Please design the standing core of a planetary wheel hub. Positions run along the axle from its brake-side face, angles from straight down toward the rear.

- At 0: an end cover, held by three M10 screws on 132 mm at 30°, 150° and 270°, and a bearing ring of 180 mm bore that needs a shoulder.
- Three planets, 80 mm over the tips, at 60 mm radius, 90°, 210° and 330°. With washers they need 34 mm from 0. Their pins have 18 mm feet beyond that, and each pin takes 5.1 kN.
- The planets mesh outward with a turning ring gear, 190 mm inside, and inward with a 50 mm sun that is inserted from the far end.
- Behind the sun, a 108 mm disc turns from 54 on.
- At 64: a ring with a recess 148 mm wide, 3 deep, and eight M8 screws on 162 mm, first at 0°.

Oil beyond the planets must drain outward. 300 a year.

The planets have to reach a gear outside this part and a sun inside it. So it is a turned C45 drum, 186 mm across, which clears the ring gear's tips by 2 mm and gives the bearing ring a 3 mm shoulder.

Three 86 mm windows, 34 mm deep, leave 3 mm round each planet and break through to both sides. Three legs remain, 17.9 mm wide at their narrowest. They widen outward, where they take the M10 threads.

Behind the windows, a 16 mm web holds the pins' feet. Its 54 mm bore lets the sun pass with 2 mm all round. Beyond it, a 142 mm room takes the disc, and a ground spigot of 147.94 mm centres the next ring.

Two 8 mm holes drain that room, 11° each side of the lowest M8 screw. Windows and pin holes are cut in one set-up, which keeps the planets in place to each other.

The part in CadQuery (millimetres):

```python
"""Reducer housing."""

import math
import cadquery as cq

LEAD_IN = 0.5
PILOT_PLAY = 0.06              # off a ground spigot of 140 and more
PITCH = {4: 0.7, 5: 0.8, 6: 1, 8: 1.25, 10: 1.5, 12: 1}
TAP_DRILL = {4: 3.3, 5: 4.2, 6: 5, 8: 6.8, 10: 8.5, 12: 11}

SUN_2_PITCH_D = 2.5 * 18
PLANET_2_PITCH_D = 2.5 * 30


def polar(r, angle):
    return r * math.cos(math.radians(angle)), r * math.sin(math.radians(angle))


def circle_of(pcd, count, start=0.0):
    return [polar(pcd / 2, start + k * 360 / count) for k in range(count)]


SIDE_PCD = 162
HOUSING_D, WINDOW_D, WINDOW_H, WEB_T, COLLAR_H = 186, 86, 34, 16, 14
HOUSING_BORE, ROOM_D, REGISTER_D, REGISTER_H = 54, 142, 148, 3
REGISTER_PILOT = REGISTER_D - PILOT_PLAY
HOUSING_L = WINDOW_H + WEB_T + COLLAR_H
ORBIT_2 = (SUN_2_PITCH_D + PLANET_2_PITCH_D) / 2
PLANETS_2 = circle_of(2 * ORBIT_2, 3, 90)
LEG_SCREWS = circle_of(132, 3, 30)
LEG_THREAD = 24
STACK_SCREWS = circle_of(SIDE_PCD, 8)
STACK_THREAD = 17
FLOOR_DRAIN_D, FLOOR_DRAIN_ANGLES = 8, (-11, 11)                 # each side of the lowest screw
FLOOR_DRAIN_Z = HOUSING_L - COLLAR_H / 2
PIN_2_FOOT = 18


def drill_depth(size, thread):
    return thread + 3 * PITCH[size]


# turned body
part = (
    cq.Workplane("XY")
    .circle(HOUSING_D / 2)
    .extrude(HOUSING_L)
    .edges("%CIRCLE")
    .chamfer(LEAD_IN)
    .faces(">Z")
    .workplane()
    .circle(REGISTER_PILOT / 2)
    .extrude(REGISTER_H - LEAD_IN)
    .faces(">Z")
    .workplane()
    .hole(ROOM_D, COLLAR_H + REGISTER_H - LEAD_IN)
    .faces(">Z")
    .edges()
    .chamfer(LEAD_IN)
    .faces("<Z")
    .workplane()
    .hole(HOUSING_BORE)
    .edges(cq.selectors.RadiusNthSelector(0))
    .edges(">Z")
    .chamfer(LEAD_IN)
)

# features from below
part = (
    part.copyWorkplane(cq.Workplane("XY"))
    .pushPoints(PLANETS_2)                # windows through which the planets reach the turning ring gear
    .circle(WINDOW_D / 2)
    .cutBlind(WINDOW_H)
    .pushPoints(LEG_SCREWS)
    .circle(10 / 2)
    .cutBlind(LEG_THREAD)
)

# holes from above
part = (
    part.copyWorkplane(cq.Workplane("XY", origin=(0, 0, HOUSING_L)))
    .pushPoints(PLANETS_2)
    .hole(PIN_2_FOOT)
    .pushPoints(LEG_SCREWS)
    .hole(TAP_DRILL[10])
    .pushPoints(STACK_SCREWS)
    .hole(8, STACK_THREAD)
    .pushPoints(STACK_SCREWS)
    .hole(TAP_DRILL[8], drill_depth(8, STACK_THREAD))
)

drain = cq.Workplane("YZ").center(0, FLOOR_DRAIN_Z).circle(FLOOR_DRAIN_D / 2).extrude(HOUSING_D)
for angle in FLOOR_DRAIN_ANGLES:
    part = part.cut(drain.rotate((0, 0, 0), (0, 0, 1), angle))

result = part
```
